The wearer's weight passes from a polished ball of 26.98 mm into this bearing, at every step on a prosthetic foot.

Measured from the ball's centre, z up:

- The bearing may reach from z -3.5 down to -13.5, and 32 mm in each direction in plan.
- A metal carrier will be cut to back whatever outside shape is chosen. The bearing must not turn in it.
- A steel keel, 4 mm thick, hangs from the ball and swings lengthwise below z -6.5. It leans up to 9.5° to each side, where a metal wall 4.55 mm from centre stops it. It must not strike the bearing.
- Load is up to 3,750 N downward, with small swings, millions of times.
- Grease is renewed only at service; grit and damp are possible.
- One per foot, 20 feet a year.

Small swings, little grease and damp suit acetal against a polished, hard ball. The seat is 27 mm, which leaves the ball free to move. Beside the keel's slot about 310 mm² carries 3,750 N, or 12 MPa.

The outside is a 29.94 mm square with large corner radii, so it cannot turn in its carrier. A bevel of about 7.5 mm round the underside follows the ball roughly and keeps the wall thin and fairly even. At the slot's edge the wall is down to 0.9 mm, which works only because the carrier backs it.

The keel's slot is 9.6 mm wide, 0.25 mm wider on each side than the metal stop, so the keel strikes metal first. The seat is bored in a slug, and the outside is then milled round it. That keeps seat and bevel in line without a mould.

CAD program (CadQuery, mm):

```python
"""Socket cup. The greased lower half of the socket, which takes the wearer's weight"""

import cadquery as cq

socket_l = 39
chamber_floor = -22
seat_d = 27
cup_w, cup_corner, cup_bevel = 30, 11, 7.5
cup_floor, cup_play = -13.5, 0.06
lip_under = -2.8
cup_gap = 0.7
cup_slot_w = 9.6
slot_top = -6.5
slot_top_r = 1

cup_top = lip_under - cup_gap


def cup_outside(play=0):
    """A bevelled square, which can't turn in its bed."""
    return (
        cq.Workplane("XY", origin=(0, 0, cup_floor))
        .rect(cup_w - play, cup_w - play)
        .extrude(cup_top - cup_floor)
        .edges("|Z")
        .fillet(cup_corner - play / 2)
        .faces("<Z")
        .edges()
        .chamfer(cup_bevel - play / 2)
    )


def keel_slot(width):
    """The keel's way, to be taken out of the underside of a part."""
    return (
        cq.Workplane("XY", origin=(0, 0, chamber_floor))
        .box(2 * socket_l, width, slot_top - chamber_floor, centered=(True, True, False))
        .edges("|X and >Z")
        .fillet(slot_top_r)
    )


cup = (
    cup_outside(cup_play)
    .cut(keel_slot(cup_slot_w))
    .cut(cq.Workplane("XY").sphere(seat_d / 2))
)

result = cup
```
